Inside a tap-off box, this piece holds the cable terminals above the floor and bonds the earth bar to it. From the floor, the box's centre line and the line of the posts (y = 0), M6 studs rise at x = -165 and 131 mm, y = ±10 mm; four insulating posts, 40 mm high with M8 threads, stand at x = -78, -21, 36 and 93 mm and must carry bars at 145.5 mm; the earth bar is bolted down with M6 at x = -120 mm, and M5 spacers for the terminal covers stand at x = -49.5 and 64.5 mm, y = ±11 mm. Lugs are tightened to 32 N m and a hand may lean on the covers with 150 N; there is room from y = -42 mm, or -24 mm at the floor, to 32 mm and up to x = 145 mm, and 2,000 are needed yearly.

The posts fix the top at 105.5 mm above the floor, and the studs fix the feet, so a hat of bent sheet joins them with no welding. I take 3 mm galvanised steel: its surface conducts, so toothed nuts on the studs bond it to the floor.

The span between the legs is 268 mm. With 150 N in the middle, a flat top would sag about 2.5 mm. Flanges 22 mm deep along both sides make it a channel; the stress falls to about 14 MPa and the sag becomes negligible. They reach y = ±26 mm, inside the room.

Tightening a lug twists the bridge by 32 N m, which the studs, 296 mm apart, hold with about 110 N. The right feet have slots that locate across the box, and the left feet have 7.5 mm holes that take up the bends' tolerance. The earth screw and the spacers get pressed-in nuts, because nobody can reach underneath once the bridge is in.

The part in OpenSCAD (millimetres):

```openscad
// Terminal bridge. z = 0 is its top, 105.5 above the box's floor;
// x = 0 is the box's centre line, and the line of the posts lies at y = 326.

$fn = 96;

SHEET = 1.5;
HEAVY = 3;
CLEAR_M8 = 9;
CLINCH_HOLE_M5 = 6.4;
CLINCH_HOLE_M6 = 8.7;
WIDE_HOLE = 7.5;  // for M6 across bends
LOCATING_SLOT = [8, 6.2];  // for M6, where it places a piece across the slot
TOP = 370;
FLOOR = 155;
SWITCH_X = 36;
POLE = 57;
POLES = [-POLE, 0, POLE];
BASE_DEPTH = 78;
PHASES_X = [for (x = POLES) SWITCH_X + x];
NEUTRAL_X = SWITCH_X - 2 * POLE;
EARTH_X = -120;
BRIDGE_Z = TOP - BASE_DEPTH;
CRANK = 30;
TERMINAL_BRIDGE_Z = BRIDGE_Z - CRANK;
FAR_POST_Y = 326;
INSULATING_POSTS = [for (x = concat([NEUTRAL_X], PHASES_X)) [x, FAR_POST_Y]];
BRIDGE_FOOT = 23;
BRIDGE_STUD = 14;
BRIDGE_FLANGE = 22;
BRIDGE_LEGS = [-151, 117];
BRIDGE_Y = [306, 346];
BRIDGE_STUDS_Y = [316, 336];
HOODS_X = [NEUTRAL_X + POLE / 2, SWITCH_X + POLE / 2];
HOOD_SCREWS_Y = [315, 337];
HOOD_SCREWS = [for (x = HOODS_X, y = HOOD_SCREWS_Y) [x, y]];
eps = 0.01;

function about(size, middle = 0) = [middle - size / 2, middle + size / 2];
function grown(span, by) = [span[0] - by, span[1] + by];
function unit(v) = v / norm(v);
function reversed(list) = [for (i = [len(list) - 1 : -1 : 0]) list[i]];

// One face of a bent sheet, left (side = 1) or right (side = -1) of the path.
// Bends are square, with an inner radius of one thickness.
function face(points, thick, side) = [
    for (i = [0 : len(points) - 1])
        let (
            last = len(points) - 1,
            a = unit(i > 0 ? points[i] - points[i - 1] : points[1] - points[0]),
            b = unit(i < last ? points[i + 1] - points[i] : points[last] - points[last - 1]),
            turn = cross(a, b),
            at = points[i] + side * thick / 2 * [-a.y - b.y, a.x + b.x] / (1 + a * b),
            r = turn * side < 0 ? 2 * thick : thick
        )
        each turn == 0
            ? [at]
            : [for (t = [0 : 360 / $fn : 90]) at + r * (b - a) - r * (b * cos(t) - a * sin(t))]
];

// Bent sheet: the middle of its thickness runs through the points.
module strip(points, thick) {
    polygon(concat(face(points, thick, -1), reversed(face(points, thick, 1))));
}

module along_x(span) {
    translate([span[0], 0, 0])
        rotate([90, 0, 90])
            linear_extrude(span[1] - span[0])
                children();
}

module along_y(span) {
    translate([0, span[1], 0])
        rotate([90, 0, 0])
            linear_extrude(span[1] - span[0])
                children();
}

module holes(points, d, span) {
    for (p = points)
        translate([p.x, p.y, span[0] - eps])
            cylinder(d = d, h = span[1] - span[0] + 2 * eps);
}

module locating_slots(points, rotation, z) {
    reach = (LOCATING_SLOT[0] - LOCATING_SLOT[1]) / 2;
    for (p = points)
        translate([p.x, p.y, z[0] - eps])
            rotate(rotation)
                linear_extrude(z[1] - z[0] + 2 * eps)
                    hull()
                        for (x = [-reach, reach])
                            translate([x, 0])
                                circle(d = LOCATING_SLOT[1]);
}

// Two legs with feet; a flange down each side stiffens the top, which lies at z = 0
module hat() {
    left = BRIDGE_LEGS[0];
    right = BRIDGE_LEGS[1];
    top = -HEAVY / 2;
    foot = FLOOR + SHEET + HEAVY / 2 - TERMINAL_BRIDGE_Z;
    sides = grown(BRIDGE_Y, 1.5 * HEAVY);
    near = sides[0];
    far = sides[1];
    studs_x = grown(BRIDGE_LEGS, BRIDGE_STUD);

    difference() {
        union() {
            along_y(BRIDGE_Y)
                strip([
                    [left - BRIDGE_FOOT, foot], [left, foot], [left, top],
                    [right, top], [right, foot], [right + BRIDGE_FOOT, foot]
                ], HEAVY);
            along_x(grown(BRIDGE_LEGS, -1.5 * HEAVY))
                strip([
                    [near, -BRIDGE_FLANGE], [near, top],
                    [far, top], [far, -BRIDGE_FLANGE]
                ], HEAVY);
        }
        holes([for (y = BRIDGE_STUDS_Y) [studs_x[0], y]], WIDE_HOLE, about(HEAVY, foot));
        locating_slots([for (y = BRIDGE_STUDS_Y) [studs_x[1], y]], 90, about(HEAVY, foot));
    }
}

module bridge() {
    difference() {
        hat();
        holes([[EARTH_X, FAR_POST_Y]], CLINCH_HOLE_M6, [-HEAVY, 0]);
        holes(INSULATING_POSTS, CLEAR_M8, [-HEAVY, 0]);
        holes(HOOD_SCREWS, CLINCH_HOLE_M5, [-HEAVY, 0]);
    }
}

bridge();
```
